A camera head pans endlessly. A tube through its hollow drive turns with the output and carries that motion to a position ring and a slip ring at the back. Positions run backward from the gear's output face.

- Front: seat of 59 mm in the output flange, −8 to 0, with a ledge at −8. The tube is glued in.
- Hardened seal ring, bore 59, outside 62, at 0.5 to 20, glued on.
- Position ring, bore 60, at 85 to 92.5, with an M3 set screw at 90. It must come off again.
- Slip ring: a driving arm 8 mm wide crosses the tube at 95.2 to 100.2.
- A rotor with a 63.5 mm bore spins round the tube at 1,530 rpm, from 3.5 to 84.5. The tube goes in from the front, back end first, through a lip seal for 62 mm.
- Cables pass inside, at least 50 mm free.
- Torque is only the drag of the slip ring and of the lip seal, which spins with the rotor; the seal's is under 0.2 N m. 20 a year.

Each ring wants a definite stop, so the outside is stepped and the steps do the locating. The nose is 58.96 mm and ends at 20 in a shoulder for the seal ring. The middle is 61.96 mm, and from 85 it drops to 59.96, which stops the position ring.

The middle can't be any thicker: the lip seal has to slide over it on the way in, and the spinning rotor is only 0.77 mm away. The bore is 56 mm throughout, which leaves 1.5 mm of wall at the nose, 3 in the middle and 2 at the back. That is ample for the drag of the slip ring and the seal.

The step at 85 would catch the seal's lip on the way in: it rises 1 mm with only 0.3 mm of chamfer, and a relaxed lip is narrower than 62 mm. So the tube goes in with a smooth fitting sleeve over its back end, bore 60 and outside 62 mm, pushed up to the step and tapering to 58 mm beyond the tube's end. It comes off at the back before the position ring goes on. Inside the rotor it has 0.75 mm to spare all round. The sleeve is a tool, turned once from acetal, and serves every tube.

I turn it from 6061 tube, 108 mm long. Two cuts are milled. A flat 0.5 mm deep takes the set screw, so its mark can't jam the ring when it comes off. Two notches in the end, 8.05 mm wide and 5 deep, take the driving arm without further screws.

The part in build123d (millimetres):

```python
"""Pan tube. The notches take the slip ring's driving arm. A tapered fitting sleeve over the back end leads it through the lip seal."""

import math
from build123d import *

LEAD = 0.5
HOUSING_L = 88
RING_Z = 85
RING_SCREW_Z = 90
TUBE_D, TUBE_BORE = 60, 56
TUBE_BODY_D, TUBE_FLAT, TUBE_FLAT_W = 62, TUBE_D / 2 - 0.5, 5
TUBE_NOSE_D, INNER_TRACK_Z = 59, (0.5, 20)
OUTPUT_T = 8
BASE_T = 14
SLIP_ARM = 8
HANGING = (Align.CENTER, Align.CENTER, Align.MAX)
CUT = Mode.SUBTRACT


def rounded(corners, plane=Plane.XY):
    """The face inside corners (x, y) or (x, y, radius). Radii that would overlap shrink until they meet."""
    points, count = [Vector(c[0], c[1]) for c in corners], len(corners)
    sides = [points[(k + 1) % count] - points[k] for k in range(count)]
    turns = [math.radians(sides[k - 1].get_angle(sides[k])) for k in range(count)]
    backs = [(c[2] if len(c) > 2 else 0) * math.tan(turn / 2) for c, turn in zip(corners, turns)]
    for k in range(count):
        both = backs[k] + backs[(k + 1) % count]
        if both and both > sides[k].length - 0.05:
            for j in (k, (k + 1) % count):
                backs[j] *= sides[k].length / both
    ends = [(points[k] - sides[k - 1].normalized() * backs[k], points[k] + sides[k].normalized() * backs[k]) for k in range(count)]
    edges = []
    for k, (start, end) in enumerate(ends):
        if backs[k] > 1e-6:
            edges.append(Edge.make_tangent_arc(start, sides[k - 1], end))
        if (ends[(k + 1) % count][0] - end).length > 1e-6:
            edges.append(Edge.make_line(end, ends[(k + 1) % count][0]))
    face = Face(Wire(edges))
    return plane * (face if face.normal_at().Z > 0 else -face)


def section(corners):
    """The half section of a turned piece through corners (diameter, z) or (diameter, z, chamfer)."""
    points, out = [Vector(c[0] / 2, c[1]) for c in corners], []
    for k, (point, corner) in enumerate(zip(points, corners)):
        others = (points[k - 1], points[(k + 1) % len(points)])
        out += [point + (other - point).normalized() * corner[2] for other in others] if len(corner) > 2 else [point]
    return rounded([(p.X, p.Y) for p in out], Plane.XZ)


def tube(end):
    """The seal's track and the output's encoder ring stop on its shoulders; that ring's set screw bears on the flat."""
    nose, body = TUBE_NOSE_D - 0.04, TUBE_BODY_D - 0.04
    with BuildPart() as pipe:
        revolve(section([(TUBE_BORE, -OUTPUT_T, 0.3), (nose, -OUTPUT_T, LEAD), (nose, INNER_TRACK_Z[1]), (body, INNER_TRACK_Z[1]), (body, RING_Z, 0.3), (TUBE_D - 0.04, RING_Z),
                         (TUBE_D - 0.04, end, LEAD), (TUBE_BORE, end, 0.3)]), Axis.Z)
        with Locations((TUBE_FLAT + 1, 0, RING_SCREW_Z)):
            Box(2, 20, TUBE_FLAT_W, mode=CUT)
    return pipe.part


end = HOUSING_L + BASE_T - 2
with BuildPart() as pipe:
    add(tube(end))
    with Locations((0, 0, end)):
        Box(TUBE_D + 2, SLIP_ARM + 0.05, 5, align=HANGING, mode=CUT)

result = pipe.part
```
